- Joins a prosthetic hand's chassis to its cuff and carries the thumb's swing hinge. 20 a year.
- Datum: wrist axis x, with x = 0 on the chassis's rear face; positions are (y, z) in mm, and angles run from +y toward +z.
- Chassis: M3 screws from behind at (4, 10.5), (15, 10.5), (11, −3.4), (17, −3.4); 2 mm dowel at (9.5, 10.5).
- Cuff: four M3 screws at radius 21.5, at 60, 150, 240 and 330 degrees, clamping 6 mm spacers on x = 5. A collar of 52.3 mm bore surrounds the rim.
- Thumb hinge at (−17, −8): a bush 10 mm outside and 10 long. Washers 14 mm across rub at x = −6.5 and x = 5, squeezed with 2,000 N.
- A 3 mm stop pin, 8.8 mm from the hinge at 56 degrees, takes 2.3 N m.
- A sensor lead's lined opening: 11 × 5.6 mm at (0, 18.5).
- Worst load: 60 N at x = −129; the cuff's own seat, which the same four screws hold, lies at x = 27.

The hinge decides the material. Outside the bush's chamfered bore, the front washer bears on about 66 mm², so 2,000 N presses with 30 MPa, all the time. Plastic would creep and the hinge would go slack; 6061 aluminium won't.

The piece is a 52 mm disc, 5 mm thick, with a boss rising 6.5 mm toward the hand. Only the hinge and its stop pin need that depth, so the boss covers only their side. Toward the rim, 2.2 mm of metal stays beside the bush. The rear washer just fits on the disc: it reaches 25.8 mm from the centre, and the rim is at 26.

At the cuff's seat the load makes 60 N × 0.156 m = 9.4 N m. That puts about 2 × 9.4 / (4 × 0.0215) = 220 N on the worst cuff screw, which an M3 thread in the 5 mm disc carries.

Every hole runs along x, so boss, rim and holes are milled from the hand's side in one holding. The back is then faced. There is also a 12 mm window low in the disc.

The model, in CadQuery:

```python
"""Wrist platform. Joins chassis and cuff; its boss carries the thumb's bush and stop pin."""

import math
import cadquery as cq

SWING_AT = (-17, -8)
LEAD_IN = 0.3
SLIP = 0.03  # play of a machined slip fit or a bonded pin
STOP_PIN, STOP_PITCH_R, STOP_ANGLE = 3, 8.8, 56  # the angle is about the swing axis, from +y toward +z
DOWEL_D = 2
DOWEL_SEAT = DOWEL_D + SLIP
SWING_BUSH = (6, 10, 10)
BOSS_X = -6.5
CHASSIS_SCREWS = [(4, 10.5), (15, 10.5), (11, -3.4), (17, -3.4)]
CHASSIS_DOWEL = (9.5, 10.5)
PLATFORM_R, PLATFORM_T = 26, 5
WRIST_SCREWS = [(21.5 * math.cos(math.radians(a)), 21.5 * math.sin(math.radians(a))) for a in (60, 150, 240, 330)]
SENSOR_LEAD_AT = (0, 18.5)
LEAD_SLOT = (11, 5.6)


def polar(radius, degrees, about=(0, 0)):
    return about[0] + radius * math.cos(math.radians(degrees)), about[1] + radius * math.sin(math.radians(degrees))


STOP_AT = polar(STOP_PITCH_R, STOP_ANGLE, SWING_AT)
PLATFORM_WINDOWS = [(3, -15, 12)]

boss = (
    cq.Workplane("YZ")
    .polyline([(-30, 3.6), (-11, 3.6), (-6.8, -2.6), (-6.8, -16.4), (-30, -16.4)])
    .close()
    .extrude(BOSS_X)
    .edges("|X and (not <Y)")
    .fillet(3)
    .intersect(cq.Workplane("YZ").circle(PLATFORM_R).extrude(BOSS_X))
)

platform = (
    cq.Workplane("YZ")
    .circle(PLATFORM_R)
    .extrude(PLATFORM_T)
    .union(boss)
    .faces(">X")
    .workplane(origin=(0, 0, 0))
    .pushPoints([SWING_AT])
    .hole(SWING_BUSH[1])
    .pushPoints([STOP_AT])
    .hole(STOP_PIN + SLIP)
    .pushPoints([CHASSIS_DOWEL])
    .hole(DOWEL_SEAT)
    .pushPoints([SENSOR_LEAD_AT])
    .slot2D(*LEAD_SLOT)
    .cutBlind(-PLATFORM_T)
    .pushPoints(CHASSIS_SCREWS)
    .hole(3.4)
    .pushPoints(WRIST_SCREWS)
    .hole(3)
)
for y, z, d in PLATFORM_WINDOWS:
    platform = platform.pushPoints([(y, z)]).hole(d)

result = (
    platform.faces("<X")
    .edges(cq.selectors.NearestToPointSelector((BOSS_X, *SWING_AT)))
    .chamfer(LEAD_IN)
)
```
